A 32 kg drone stands on two of these, one under each side; we need 120 a year. Each joins a front and a rear leg socket and is itself what touches the ground.

Datum: the body's centre in the plane of the arms, with the floor 515 mm below. The socket pads are centred 229 mm ahead of and behind the datum, 62 mm below it. Going down, the front socket's axis leans 30° forward and the rear one's 30° aft. Its bore is 28.6 mm, open from 24 to 140 mm below the pad, and the leg is bonded in.

A hard landing puts 470 N upward on one leg. The ground may be grass, gravel or concrete, and the aircraft must not rock or dig in.

One bent tube can be both legs and the skid between them, with no joints near the ground. I use 28 × 1 mm aluminium tube, which leaves 0.3 mm all round in the socket for the adhesive.

The legs run straight down the sockets' 30° lines to the floor. Two bends of 120° turn them into the skid. With a 56 mm centre-line radius, twice the diameter, the tube is bent soft over a mandrel and aged afterwards for strength. About 770 mm of skid lies flat on the ground, so it neither rocks nor digs in.

The worst section is at the socket's mouth. From there to the end of the flat skid the lever is 86 mm, so 470 N gives 40 N m. Divided by the tube's 553 mm³, that is 73 MPa, well below the alloy's yield of about 200 MPa.

The part in build123d (millimetres):

```python
"""Leg hoop, drawn in its own plane x = 0, which stands 189 mm to the right or left of the datum. y points forward and z up."""

import math
from build123d import *

ARM_Z = 515  # plane of the arms above the floor
LEG_Y = 229
LEG_PAD_Z = -62
LEG_RAKE = 30
LEG_D, LEG_WALL, LEG_BEND, LEG_TOP = 28, 1, 56, 24  # LEG_TOP: from the pad down to the tube's end


def leg_corners():
    """The hoop's centre line in y and z, before its corners are rounded."""
    rake, skid_z = math.radians(LEG_RAKE), LEG_D / 2 - ARM_Z
    top = (LEG_Y + LEG_TOP * math.sin(rake), LEG_PAD_Z - LEG_TOP * math.cos(rake))
    heel = (LEG_Y + (LEG_PAD_Z - skid_z) * math.tan(rake), skid_z)
    return [(-top[0], top[1]), (-heel[0], heel[1]), heel, top]


with BuildPart() as hoop:
    with BuildLine(Plane.YZ) as path:
        FilletPolyline(*leg_corners(), radius=LEG_BEND)
    with BuildSketch(Plane(path.wire() @ 0, z_dir=path.wire() % 0)):
        Circle(LEG_D / 2)
        Circle(LEG_D / 2 - LEG_WALL, mode=Mode.SUBTRACT)
    sweep(path=path.wire())

result = hoop.part
```
